A diver must be able to stop an underwater vehicle by pulling one thing out by hand. While it is in place, its magnet holds a switch shut. Heights are from the floor of the cup it sits in.

- Cup: 14 mm bore, 12 mm deep, rim 22 mm across, with a drain hole 1.5 mm above the floor. It is white and stands on a yellow float.
- Magnet: 8 mm across and 4 high, its lower face at 1.5 mm. It rusts if water reaches it.
- Held by the friction of a 10.5 x 2 mm O-ring that stays on this part and seats above the drain.
- Pulled straight up, with thick gloves on, in poor light.
- Fresh water to 15 m.
- Two a year.

This piece must not disturb the magnet, must not rust and must be easy to see, so I turn it from red PVC rod. The red itself helps only near the surface, for water takes it away within the first few metres. At 15 m the knob looks almost black, and it is found as a dark spot against the yellow float and the white cup.

The spigot is 13.8 mm across, a loose fit in the cup, with a tapered tip for finding the hole by feel. The O-ring does the holding. Its groove is 10.6 mm across, at 8 mm height, which leaves 1.7 mm for the 2 mm cord: a 15 % squeeze.

The magnet goes into an 8.1 mm hole from below. The spigot starts 0.5 mm above the cup's floor, so 1 mm of hole remains under the magnet, and potting fills it against water.

Above the rim stands a knob 22 mm across and 18 mm high. A waist 6 mm wide and 2.5 mm deep gives gloved fingers an edge to pull on. The pull-out force depends on the O-ring's friction and has to be tried with gloves.

The part in CadQuery (millimetres):

```python
"""Stop key."""

import cadquery as cq

NOSE_GROOVE_W = 2.65
HOLDER_D = 22
CUP_D = 14
CUP_H = 12
KEY_H, KEY_GROOVE_D, KEY_GROOVE_Z = 18, 10.6, 8
MAGNET_HOLE = 8.1
MAGNET_H = 4
MAGNET_Z = 1.5
KEY_SPIGOT = [(CUP_D / 2 - 0.6, 0.5), (CUP_D / 2 - 0.1, 1.5), (CUP_D / 2 - 0.1, CUP_H), (HOLDER_D / 2, CUP_H)]
KEY_KNOB_R = 3
KEY_WAIST_Z, KEY_WAIST_W, KEY_WAIST_D = CUP_H + 7, 6, 17


def band(inner_d, outer_d, z, width):
    """A ring that is centred on z."""
    return (
        cq.Workplane("XY", origin=(0, 0, z - width / 2))
        .circle(outer_d / 2)
        .circle(inner_d / 2)
        .extrude(width)
    )


key = (
    cq.Workplane("XZ")
    .polyline([(0, KEY_SPIGOT[0][1]), *KEY_SPIGOT, (HOLDER_D / 2, CUP_H + KEY_H), (0, CUP_H + KEY_H)])
    .close()
    .revolve(360, (0, 0, 0), (0, 1, 0))
    .faces(">Z")
    .edges()
    .fillet(KEY_KNOB_R)
)
key = key.cut(band(KEY_GROOVE_D, CUP_D, KEY_GROOVE_Z, NOSE_GROOVE_W))
key = key.cut(band(KEY_WAIST_D, HOLDER_D + 2, KEY_WAIST_Z, KEY_WAIST_W))  # a grip for a diver's glove
key = key.cut(cq.Workplane("XY").circle(MAGNET_HOLE / 2).extrude(MAGNET_Z + MAGNET_H))

result = key
```
